Inside each steel end cap of the furnace sits an insulating ring, and this is its specification. It stops the live heating rods from drifting lengthwise, and keeps a 12 mm test finger from reaching them through the cap's 100 mm central hole.

All distances run inward from the cap's inner face. Six rods, 16 mm across, lie on a 140 mm circle, up to 0.5 mm off centre. Their ends are 25.8 mm away and are to have 4 mm of play toward the cap; past 5 mm their hot zone would leave the furnace's chamber. They run at 220 to 310 °C by estimate. A fixed ceramic guide, 104 mm outside, ends 15.8 mm away; the ring must overlap it without touching. An 86 mm work tube slides through both.

The cap carries three M4 weld studs, 12 mm long, equally spaced at 91 mm radius. Each has a foot 5.5 mm across and 0.8 mm high. The rods weigh under 0.5 kg each. 120 rings a year.

One ring does both jobs if its inner face stops the rods and a recess in that face surrounds the guide. It is 21.8 mm thick, which leaves the rods their 4 mm; a 1% firing error shifts that by 0.2 mm, still short of 5 mm.

The recess is 118 mm across and 12 mm deep. It overlaps the guide by 6 mm and leaves 7 mm round it and 6 mm at its end, so a 12 mm finger cannot get through and the ring never bears on the guide. Between the recess and the 164 mm outside, the flat face covers the full end of every rod. The bore matches the cap's 100 mm hole.

A flange, 204 mm across and 6 mm thick, takes the studs outside the rods' circle. Their tips stay 9.8 mm behind the stop face. The holes are 6.6 mm: a 1% firing error moves them 0.9 mm, and the studs have 1.3 mm. Sinks of 9 × 1.5 mm clear the studs' feet.

Cordierite, C410, insulates and stands uneven heating. It is slip-cast solid and used as fired.

The part in CadQuery (millimetres):

```python
"""Cap liner. A ceramic ring inside the cap: its face stops the rods, and its recess laps the tube guide's mouth without touching it, too closely for a finger."""

import cadquery as cq

ROD_L = 1100
ROD_PLAY = 4
CAP_T = 1.21
CAP_X = 577
CAP_HOLE = 100
CAP_LINER_D, CAP_LINER_FLANGE, CAP_LINER_EDGE = 164, (204, 6), 1
CAP_RECESS = (118, 12)  # it clears the tube guide by 7 all round (5.9 as fired at worst) and by 6 at its end
CAP_STUD_R, CAP_STUD_HOLE, CAP_STUDS = 91, 6.6, 3
CAP_STUD_SINK = (9, 1.5)  # in the liner's seat, over a stud's flange and weld
CAP_LINER_T = CAP_X - CAP_T - ROD_L / 2 - ROD_PLAY

flange = cq.Workplane("XY").circle(CAP_LINER_FLANGE[0] / 2).extrude(CAP_LINER_FLANGE[1])

result = (
    cq.Workplane("XY")
    .circle(CAP_LINER_D / 2)
    .extrude(CAP_LINER_T)
    .union(flange)
    .faces(">Z")
    .workplane(origin=(0, 0, 0))
    .cboreHole(CAP_HOLE, CAP_RECESS[0], CAP_RECESS[1])
    .faces(">Z")
    .edges()
    .chamfer(CAP_LINER_EDGE)
    .faces("<Z")
    .workplane(origin=(0, 0, 0))
    .polarArray(CAP_STUD_R, 0, 360, CAP_STUDS)
    .cboreHole(CAP_STUD_HOLE, CAP_STUD_SINK[0], CAP_STUD_SINK[1])
)
```
